The disc fills a 40 mm hole in a robot's side and joins the left flipper to its shaft. It is seen, so it must be neat and glossy white. Heights count outward from the disc's outer face, which lies about 2.6 mm inside the body's skin on the shaft's axis; angles are seen from outside, counter-clockwise from the right, with the flipper's lug upright.

- Shaft head: 17.5 across, from -13.5 to -10, one flat 6.5 below the axis with 3.5 corners, M4 thread in its end.
- Flipper: a lug 14 wide and 28 high meets the disc at 0, and a tenon 12 x 26 with 3.5 corners runs 7 deeper. An 8 mm bore up the tenon's middle leaves room for a screw's head. The lug has an M3 thread in each side, 10 above the axis and 4.5 out.
- A fixed 6 mm pin at 14 radius reaches up to -10.5. Relative to the disc it moves from -45° to 120°; the disc must stop on it about 5° later.
- Loads: 3.9 N m, bending or twisting.
- 20 a year.

Tenon, shaft and stop pin all press on this one small piece, so it is metal: 6061, turned, then milled from both faces and painted. Both pockets and the ears' inner faces must be masked, as a coat of paint would use up their 0.05 mm play.

It is 38 mm across, 1 mm clear of the hole all round, and 13.5 thick. The front pocket takes the tenon with 0.05 mm play per side and is 7.5 deep, so the lug seats on the face. The back pocket fits the shaft's head and its flat. Between them, 2.5 mm of floor is clamped by one M4 screw. Prying pulls on that screw with about 3,900 / 6.5 = 600 N, little for an M4.

A curved groove, 6.6 wide and 4 deep, gives the pin its travel. Its ends stop a forced flipper with 3.9 / 0.014 = 280 N.

Two 4 mm ears hold the lug by countersunk M3 screws. Each slopes down at 45° into the face, which stiffens it.

The model, in CadQuery:

```python
"""Left shoulder disc."""

from math import cos, radians, sin, tan
import cadquery as cq

ARM_SWING = 60
ARM_BACK = 75
ARM_FORWARD = 90
OVERRUN = 5
CLEAR = {2: 2.4, 2.5: 2.9, 3: 3.4, 4: 4.5, 5: 5.5}
DISC_D, DISC_FACE, DISC_ROUND = 38, 0, 1
DISC_BACK, DISC_FLOOR, DISC_PLAY = -13.5, -7.5, 0.05
LUG_W = 14
EAR_T = 4
EAR_R = 4
EAR_AT = (10, 4.5)
EAR_SLOPE = 45
EAR_BLEND = 3.5
EAR_SINK_D = 6.3
TENON = (12, 26)
TENON_CORNER = 3.5
TENON_PLAY = 0.05
SHAFT_HEAD_D = 17.5
SHAFT_FLAT = 6.5
SHAFT_FLAT_CORNER = 3.5
SHAFT_END = -10
ARM_STOP_R = 14
ARM_STOP_D = 6
ARM_STOP_PLAY = 0.3
ARM_GROOVE_DEPTH = 4

EAR_INSIDE = LUG_W / 2 + TENON_PLAY
EAR_BACK, EAR_APEX = EAR_AT[0] + EAR_R, EAR_AT[1] + EAR_R * tan(radians(45 + EAR_SLOPE / 2))
EAR_FOOT = EAR_BACK - EAR_APEX / tan(radians(EAR_SLOPE))


def shaft_head(play=0):
    """The section of the shaft's head, whose one flat clocks the disc."""
    return (
        cq.Sketch()
        .circle(SHAFT_HEAD_D / 2 + play)
        .push([(0, -SHAFT_FLAT - play - SHAFT_HEAD_D / 2)])
        .rect(SHAFT_HEAD_D, SHAFT_HEAD_D, mode="s")
        .reset()
        .vertices("<Y")
        .fillet(SHAFT_FLAT_CORNER + play)
        .reset()
    )


def tenon_pocket():
    width, length = [side + 2 * TENON_PLAY for side in TENON]
    return (
        cq.Workplane("XY", origin=(0, 0, DISC_FACE))
        .rect(width, length)
        .extrude(DISC_FLOOR - DISC_FACE)
        .edges("|Z")
        .fillet(TENON_CORNER + TENON_PLAY)
    )


def stop_groove():
    """The way of the fixed stop pin in the disc."""
    start = 90 - ARM_BACK - ARM_SWING - OVERRUN
    end = 90 + ARM_FORWARD - ARM_SWING + OVERRUN
    middle = (start + end) / 2
    inner = ARM_STOP_R - ARM_STOP_D / 2 - ARM_STOP_PLAY
    outer = ARM_STOP_R + ARM_STOP_D / 2 + ARM_STOP_PLAY

    def polar(r, angle):
        return r * cos(radians(angle)), r * sin(radians(angle))

    return (
        cq.Workplane("XY", origin=(0, 0, DISC_BACK))
        .moveTo(*polar(outer, start))
        .threePointArc(polar(outer, middle), polar(outer, end))
        .tangentArcPoint(polar(inner, end), relative=False)
        .threePointArc(polar(inner, middle), polar(inner, start))
        .tangentArcPoint(polar(outer, start), relative=False)
        .close()
        .extrude(ARM_GROOVE_DEPTH)
    )


def make_ear():
    return (
        cq.Workplane("YZ", origin=(EAR_INSIDE, 0, 0))
        .polyline([
            (EAR_FOOT - EAR_BLEND, DISC_FACE - 1),
            (EAR_BACK, DISC_FACE - 1),
            (EAR_BACK, EAR_APEX),
            (EAR_FOOT, DISC_FACE),
            (EAR_FOOT - EAR_BLEND, DISC_FACE),
        ])
        .close()
        .extrude(EAR_T)
        .edges(cq.selectors.NearestToPointSelector((EAR_INSIDE + EAR_T / 2, EAR_FOOT, DISC_FACE)))
        .fillet(EAR_BLEND)
        .edges(">Z")
        .fillet(EAR_R)
        .copyWorkplane(cq.Workplane("YZ", origin=(EAR_INSIDE + EAR_T, 0, 0)))
        .pushPoints([EAR_AT])
        .cskHole(CLEAR[3], EAR_SINK_D, 90)
    )


def make_shoulder_disc_left():
    """Clamped on the shaft's head by an M4 screw. A forced flipper turns disc and shaft until the groove's end meets the stop pin."""
    disc = (
        cq.Workplane("XY", origin=(0, 0, DISC_BACK))
        .circle(DISC_D / 2)
        .extrude(DISC_FACE - DISC_BACK)
        .faces(">Z")
        .edges()
        .fillet(DISC_ROUND)
        .faces(">Z")
        .workplane()
        .hole(CLEAR[4])
    )
    ear = make_ear()
    head = (
        cq.Workplane("XY", origin=(0, 0, DISC_BACK))
        .placeSketch(shaft_head(DISC_PLAY))
        .extrude(SHAFT_END - DISC_BACK)
    )
    return (
        disc.union(ear)
        .union(ear.mirror("YZ"))
        .cut(tenon_pocket())
        .cut(head)
        .cut(stop_groove())
    )


result = make_shoulder_disc_left()
```
